A threading spindle turns with a hub inside a square block. This part closes the block's top, carries the hub's upper bearing and is the spindle's lower end stop. Datum: the block's top face, on the spindle axis.

- Block: bore 56 mm; four M4 threads on a 64 mm circle at 45 degrees to its sides. A housing stands 41 mm behind the axis.
- Bearing 6005 (47 x 12), lower face at -19.
- Hub: 25 mm shaft ending at +3, with a 25 x 40 x 7 lip seal. Grease stays below.
- Spindle: 17 mm, sliding, with two keyways that carry oil down to the hub. The oil comes through an M5 fitting.
- Disc on the spindle: 48 mm, with a 25 mm hub 5 mm long under it. At full stroke its underside is at +15.3; it must be stopped within 3 mm more, at 1,000 N.
- Switch bracket on top: two M3 threads, 10 mm each side and 30.5 mm ahead of the axis.
- 120 a year.

Bearing, seal and block bore must share one axis, so this is a turned part with spigot and both seats cut in one chucking. C45 stands up to the disc striking it.

The spigot is 55.97 mm and 19 mm long, with an O-ring groove near its top. Inside, the 47 mm bearing seat steps down to the 40 mm seal seat at -7, and that step holds the outer ring.

The flange is 78 mm across, which leaves 2 mm to the housing. At 13 mm thick it stops the disc after 2.3 mm. A cup 26 mm wide and 7 mm deep lets the disc's hub sink in and also collects oil. An M5 port in the rim, 20 degrees off the side, feeds the cup through a 3.4 mm hole, and the oil runs on down the keyways.

The M4 heads are sunk 4.5 mm, outside the disc's path. The bracket's M3 screws come from below, with their heads sunk 4 mm so the flange sits flat on the block.

The model, in CadQuery:

```python
"""Round flange."""

import math
import cadquery as cq

DOWN = (0, 0, -1)
SIDES = (-1, 1)
SLIP = 0.03  # clearance of a spigot
LEAD_IN = 0.5
EDGE = 0.3
PITCH = {3: 0.5, 4: 0.7, 5: 0.8, 6: 1, 8: 1.25, 10: 1.5}
CLEAR = {3: 3.4, 4: 4.5, 5: 5.5, 6: 6.6, 8: 9}
SINK_D = {3: 6, 4: 7.5, 5: 9.5, 6: 11}
POINT = math.tan(math.radians(20))
BEARINGS = {6004: (20, 42, 12), 6005: (25, 47, 12), 6202: (15, 35, 11)}
ORING_DEEP = 1.5
ORING_WIDE = 2.65
PORT_D = 5
PORT_DEEP = 5.5
PORT_FACE_D = 8.5
BLOCK_H = 102
CHAMBER_D = 56
FLANGE_D, FLANGE_H, FLANGE_PCD, FLANGE_SINK = 78, 13, 64, 4.5
FLANGE_RING_Z, FLANGE_CUP_D, FLANGE_CUP_DEEP = -4, 26, 7
FLANGE_PORT_ANGLE, FLANGE_PORT_Z, FLANGE_PORT_SINK, FLANGE_OILWAY_D = 20, 8, 0.5, 3.4
INPUT_Z = 45
MITRE_WHEEL_BACK = 38
HUB_D = 25
HUB_TOP = 105
HUB_SEAL_D = 40
ROD_D = 17
HOME_SCREW_X, HOME_SCREW_Y, HOME_SINK = 10, -30.5, 4


def half_section(*corners):
    """Half the section of a round piece. Corners: (diameter, z) or (diameter, z, chamfer)."""
    points, out = [cq.Vector(c[0] / 2, c[1]) for c in corners], []
    for k, (corner, point) in enumerate(zip(corners, points)):
        if len(corner) > 2:
            out += [point + (other - point).normalized() * corner[2] for other in (points[k - 1], points[(k + 1) % len(points)])]
        else:
            out.append(point)
    return cq.Workplane("XZ").polyline(out).close()


def ring_groove(d, middle):
    """Corners of an O-ring's groove in a spigot of the nominal diameter d, in rising order."""
    outer, root = d - SLIP, d - 2 * ORING_DEEP
    start, end = middle - ORING_WIDE / 2, middle + ORING_WIDE / 2
    return [(outer, start), (root, start), (root, end), (outer, end)]


spigot, seat, low = CHAMBER_D - SLIP, BEARINGS[6005][1], INPUT_Z + MITRE_WHEEL_BACK - BLOCK_H
shoulder, room, cup = low + BEARINGS[6005][2], HUB_TOP - BLOCK_H + 1, FLANGE_H - FLANGE_CUP_DEEP
flange = half_section(
    (spigot, low, LEAD_IN), *ring_groove(CHAMBER_D, FLANGE_RING_Z), (spigot, 0), (FLANGE_D, 0, EDGE), (FLANGE_D, FLANGE_H, LEAD_IN),
    (FLANGE_CUP_D, FLANGE_H, EDGE), (FLANGE_CUP_D, cup), (ROD_D + 1, cup, EDGE), (ROD_D + 1, room),
    (HUB_D + 2, room), (HUB_D + 2, room - 2), (HUB_SEAL_D, room - 2), (HUB_SEAL_D, shoulder, LEAD_IN), (seat, shoulder), (seat, low, LEAD_IN),
).revolve(360, (0, 0, 0), (0, 1, 0))

flange = (
    flange.copyWorkplane(cq.Workplane("XY", origin=(0, 0, FLANGE_H)))
    .polarArray(FLANGE_PCD / 2, 45, 360, 4)
    .cboreHole(CLEAR[4], SINK_D[4], FLANGE_SINK, FLANGE_H)
)
flange = (
    flange.copyWorkplane(cq.Workplane(cq.Plane(origin=(0, 0, 0), xDir=(-1, 0, 0), normal=DOWN)))
    .pushPoints([(side * HOME_SCREW_X, HOME_SCREW_Y) for side in SIDES])
    .cboreHole(CLEAR[3], SINK_D[3], HOME_SINK, FLANGE_H)
)

# oil runs into the cup round the spindle, and down its keyways to the hub's keys and bushes
core = round(PORT_D - PITCH[PORT_D], 1)
floor = PORT_DEEP + 2.5 * PITCH[PORT_D]
oilway_deep = FLANGE_D / 2 - FLANGE_CUP_D / 2 + 1
port = (
    half_section(
        (0, 1), (PORT_FACE_D, 1), (PORT_FACE_D, 0), (PORT_D, 0), (PORT_D, -PORT_DEEP), (core, -PORT_DEEP), (core, -floor),
        (FLANGE_OILWAY_D, -floor - POINT * (core - FLANGE_OILWAY_D) / 2), (FLANGE_OILWAY_D, -oilway_deep), (0, -oilway_deep),
    )
    .revolve(360, (0, 0, 0), (0, 1, 0))
    .rotate((0, 0, 0), (0, 1, 0), 90)
    .translate((FLANGE_D / 2 - FLANGE_PORT_SINK, 0, FLANGE_PORT_Z))
    .rotate((0, 0, 0), (0, 0, 1), FLANGE_PORT_ANGLE)
)

result = flange.cut(port)
```
